Both ends of a 2 t hoist carry the same hook: 8,000 a year. It holds slings, shackles or a trolley bar up to 35 mm across, and must swivel. The rated load is 19.6 kN; an overload clutch slips at 31 kN.

The hook hangs in a split holder. The holder's mouth is a 23 mm bore through a lip 10 mm thick. Behind the lip is a round room, 31 mm across and 10 mm deep, closed round the hook at assembly.

A spring latch closes the mouth from inside the tip. It pivots on a sleeve, 6 mm across and 16 mm long, between its cheeks. The sleeve also carries the spring's coil, 10.3 mm across and 10 mm long. From the pivot the latch reaches 48 mm, and its back lies 7 mm behind the pivot's axis. It must open far enough for the 35 mm bar. Hooks get knocked, dragged and rained on in transport.

The bar sets the bowl: a radius of 25 mm lets a 35 mm bar settle, and 37 mm stays free between the tip and the open latch.

The bow is thickest at the side, where the load bends it most: 33 mm deep and 24 thick, 634 mm². Tension gives 31 MPa and bending 305, which the curve raises by about 42% at the inside. That makes some 465 MPa at the rated load and 735 at 31 kN, so I use tempered 42CrMo4. Drop forging lets the section follow the load and taper to the tip.

The neck is 22 mm across, with a 30 mm head, 9 high. The head has 1 mm of end play in its room and turns freely when unloaded; under load it turns stiffly, steel on steel.

A lug beside the neck, 15.2 mm thick, fits between the latch's cheeks. It is drilled 6.2 mm for the sleeve and slotted 10.4 mm for the coil. The lug is forged with 7 degrees of draft; neck and head are turned.

CAD program (CadQuery, mm):

```python
"""Hook."""

import cadquery as cq

NECK_D = 22
HEAD_D = 30
HEAD_T = 9
NECK_Y = 79
HEAD_Y = 91
HOOK_SECTIONS = [((-11, 76), (11, 76), 22), ((-10, 65), (14, 69), 22), ((-4, 52), (23, 61), 22), ((7, 36), (36, 48), 23),
                 ((19, 18), (51, 28), 24), ((25, 0), (58, 0), 24), ((18, -17), (41, -37), 23), ((0, -25), (2, -52), 22),
                 ((-18, -17), (-32, -35), 20), ((-27, -1), (-44, -9), 18), ((-33, 13), (-49, 8), 15),
                 ((-39, 23), (-52, 19), 13), ((-44, 29), (-54, 26), 9), ((-49, 32), (-53, 31), 3.5)]
FORGE_DRAFT = 7
LATCH_AT = (-18, 66)
LATCH_LUG_R = 5.5
LATCH_LUG_T = 15.2
LATCH_SLOT = 10.4
LATCH_FLOOR = -12
LATCH_SLEEVE_D = 6


def hook_section(inner, outer, thickness):
    """Half of a full oval across the bow, above the dies' parting."""
    inner, outer, bulge = cq.Vector(inner), cq.Vector(outer), cq.Vector(0, 0, 2 * thickness / 3)
    return cq.Wire.assembleEdges([
        cq.Edge.makeBezier([inner, inner + bulge, outer + bulge, outer]),
        cq.Edge.makeLine(outer, inner),
    ])


def hook_half():
    """One side of the hook's bow, with the lug for its latch."""
    bow = cq.Solid.makeLoft([hook_section(*section) for section in HOOK_SECTIONS])
    lug = (
        cq.Workplane("XY")
        .center(LATCH_AT[0] + 7, LATCH_AT[1])
        .slot2D(14 + 2 * LATCH_LUG_R, 2 * LATCH_LUG_R)
        .extrude(LATCH_LUG_T / 2, taper=FORGE_DRAFT)
    )
    return cq.Workplane(obj=bow).union(lug)


neck = HOOK_SECTIONS[0][0][1]
shank = (
    cq.Workplane("XY")
    .polyline([
        (0, neck - 3),
        ((NECK_D - 3) / 2, neck - 3),
        ((NECK_D + 2) / 2, neck + 0.5),
        ((NECK_D + 2) / 2, NECK_Y),
        (NECK_D / 2, NECK_Y),
        (NECK_D / 2, HEAD_Y),
        (HEAD_D / 2, HEAD_Y),
        (HEAD_D / 2, HEAD_Y + HEAD_T),
        (0, HEAD_Y + HEAD_T),
    ])
    .close()
    .revolve(360, (0, 0, 0), (0, 1, 0))
    .faces(">Y")
    .edges()
    .chamfer(1)
)

# slot for the latch spring
latch_slot = (
    cq.Workplane("XY")
    .box(20, 20, LATCH_SLOT)
    .translate((LATCH_FLOOR - 10, LATCH_AT[1], 0))
)
latch_hole = (
    cq.Workplane("XY")
    .pushPoints([LATCH_AT])
    .circle(LATCH_SLEEVE_D / 2 + 0.1)
    .extrude(LATCH_LUG_T, both=True)
)

hook = (
    hook_half()
    .mirror("XY", union=True)
    .union(shank)
    .cut(latch_slot)
    .cut(latch_hole)
)

result = hook
```
